A sliding weight that fine-balances a tilting frame. U runs outward along the rod from the frame's inner face.

- Each of two rods must shift the balance by at least 20 g mm.
- Hole in the frame: 6 mm, widened to 8.2 mm from U 9 to the barrel's end at U 15.
- Clamp: an M2.5 thumb screw enters from the side at U 3.5. Its tip must hold the rod, and must also keep it from ever sliding out, even when loosened a turn.
- Inside, a turning arm passes at U −7.5. Outside, a fixed ring limits the rod to U 20.
- Set by hand with a screwdriver from the outer end.
- The frame turns over completely.
- 200 a year.

Weight in little room calls for a dense metal, and C360 brass turns cleanly from bar.

The rod is 5.95 mm across and 19.5 mm long, with an 8 mm head that adds weight at the outer end. It weighs about 5 g, so 5 mm of travel shifts 25 g mm.

Its outer end moves between U 13 and U 18. Fully in, the 4 mm head rests on the step in the hole, and the inner end is 1 mm from the turning arm. Fully out, it is 2 mm inside its limit.

A flat 7.5 mm long, closed at both ends, takes the thumb screw's 2.5 mm body, which leaves exactly the 5 mm of travel. It is about 0.8 mm deep, so a slightly loosened screw still catches its ends. The screw presses on the flat, and any burr stays below the sliding surface.

A 0.8 mm slot across the head takes the screwdriver, which can only push and turn the rod. Fully in, the head lies 2 mm inside the barrel, where the slot alone gives nothing to draw the rod out by. So an M2 thread, 4 mm deep, in the middle of the head takes a screw that pulls the rod out and is removed before the frame turns. The thread costs about 0.1 g, which the weight above allows for.

CAD program (CadQuery, mm):

```python
"""Trim rod. Z runs outward as U does, but from the rod's outer end, which stands at U 13 to 18."""

import cadquery as cq

LEAD_IN = 0.3
LOCK_HEAD_D = 8
HEAD_SLOT = 0.8
PULL_D, PULL_PITCH, PULL_DEEP = 2, 0.4, 4  # M2
ROD_D = 6
ROD_L = 19.5
ROD_HEAD_L = 4
THUMB_U = 3.5
ROD_TRAVEL = (13, 18)
ROD_FLAT_DEEP = 0.8
ROD_FLAT_Y, ROD_FLAT_ENDS = ROD_D / 2 - ROD_FLAT_DEEP, (THUMB_U - ROD_TRAVEL[1] - 1.25, THUMB_U - ROD_TRAVEL[0] + 1.25)


def section(*corners):
    """Half the section of a round piece, from (diameter, z) corners."""
    return cq.Workplane("XZ").polyline([(d / 2, z) for d, z in corners]).close()


d = ROD_D - 0.05
rod = section((0, -ROD_L), (d - 1, -ROD_L), (d, 0.5 - ROD_L), (d, -ROD_HEAD_L), (LOCK_HEAD_D, -ROD_HEAD_L),
              (LOCK_HEAD_D, -LEAD_IN), (LOCK_HEAD_D - 2 * LEAD_IN, 0), (0, 0)).revolve(360, (0, 0, 0), (0, 1, 0))
rod = rod.cut(cq.Workplane("XY").rect(2 * LOCK_HEAD_D, HEAD_SLOT).extrude(-HEAD_SLOT))
for wide, deep in ((PULL_D, PULL_DEEP), (PULL_D - PULL_PITCH, PULL_DEEP + 3 * PULL_PITCH)):  # thread to pull the rod out by, and its core hole
    rod = rod.cut(cq.Workplane("XY").circle(wide / 2).extrude(-deep))
rod = rod.cut(  # closed flat for the thumb screw
    cq.Workplane("XY", origin=(0, -ROD_FLAT_Y - ROD_D / 2, ROD_FLAT_ENDS[0]))
    .rect(ROD_D, ROD_D)
    .extrude(ROD_FLAT_ENDS[1] - ROD_FLAT_ENDS[0])
)

result = rod
```
